An aileron on a survey drone is a folded sheet, open at both ends, that turns with a 10 mm carbon tube; this piece closes one end and fixes sheet and tube to each other. Measured from the tube's axis, the inside of the fold is an 8.2 mm radius, from which two flats close at 6.9° each to the centre plane and meet about 67 mm further aft. The end may carry some 10 N of air load, a fixed bearing stands 1 mm beyond it, rain must stay out, and 240 are needed a year.

The piece is a small solid wedge with one hole, and it is glued on every side. Printed in PA12 it needs no mould, and the slightly rough surface takes epoxy well.

The section is the inside of the fold less 0.09 mm all round for glue. The hole, 10.1 mm, sits on the centre of the nose radius, so the sheet's nose stays concentric with the tube as it turns. About 3 mm of nylon remains between tube and sheet. A print can be 0.2 mm off, so the hole may come out at 9.9 mm and stop the tube; I have it reamed to 10.1 mm before the tube goes in. One that comes out large, at 10.3 mm, leaves 0.15 mm a side, which the glue fills.

A full wedge would run out to nothing at the trailing edge and break there. I stop it 8 mm short, where it is still about 1.8 mm thick. That leaves an opening behind it, 2 mm high at the plug and 8 mm long, which would let the rain in. I have it filled flush with thickened epoxy when the plug is glued in.

It is 8 mm long. That gives π x 10 x 8 = 251 mm² of bond on the tube, far more than 10 N needs, and keeps the plug square while the glue sets. The end is flat and flush with the sheet, which leaves the 1 mm gap to the bearing free.

The model, in OpenSCAD:

```openscad
// Aileron plug. Closes an end of the control surface and holds it on its tube.

$fn = 96;

eps = 0.01;

BOND = 0.09;  // epoxy line against the sheet

// per cent of the chord, at 1, 4, 9, 16 ... per cent of it; straight from the last to the trailing edge
upper = [2.0, 4.1, 6.1, 7.7, 8.8, 9.1, 8.3, 6.4];
lower = [1.8, 3.1, 4.0, 4.5, 4.6, 4.2];
hinge = 68;  // hinge line ahead of the trailing edge

FLAP_SKIN = 0.8;
TRAIL_EDGE = 0.8;  // half the thickness of the trailing edge
HINGE_TUBE = 10;
TUBE_SLACK = 0.1;  // the printed hole is reamed to this much over the tube
END_PLUG = 8;

function slope(heights) = heights[len(heights) - 1] / (100 - pow(len(heights), 2));

// Half the control surface's wedge angle, and the radius of its nose.
upper_slope = slope(upper);
lower_slope = slope(lower);
half = (atan(upper_slope) + atan(lower_slope)) / 2;
nose = (2 * TRAIL_EDGE + hinge * (upper_slope + lower_slope))
    / (norm([1, upper_slope]) + norm([1, lower_slope]));

// Length of each flat of the folded skin: the two meet at the trailing edge.
flap_flat = ((nose - FLAP_SKIN) * cos(half) - BOND / 2) / sin(half);

module flap_section(inset, short = 0) {
    r = nose - inset;
    steps = $fn / 2;
    end = r * [sin(half), cos(half)] + (flap_flat - short) * [cos(half), -sin(half)];
    polygon([
        for (i = [0 : steps])
            let (a = 90 - half + i * (180 + 2 * half) / steps)
            r * [cos(a), sin(a)],
        [end.x, -end.y],
        end
    ]);
}

rotate([90, 0, 90])
    difference() {
        linear_extrude(height = END_PLUG, center = true)
            flap_section(FLAP_SKIN + BOND, short = 8);  // thickened epoxy fills the opening behind it
        cylinder(d = HINGE_TUBE + TUBE_SLACK, h = END_PLUG + 2 * eps, center = true);
    }
```
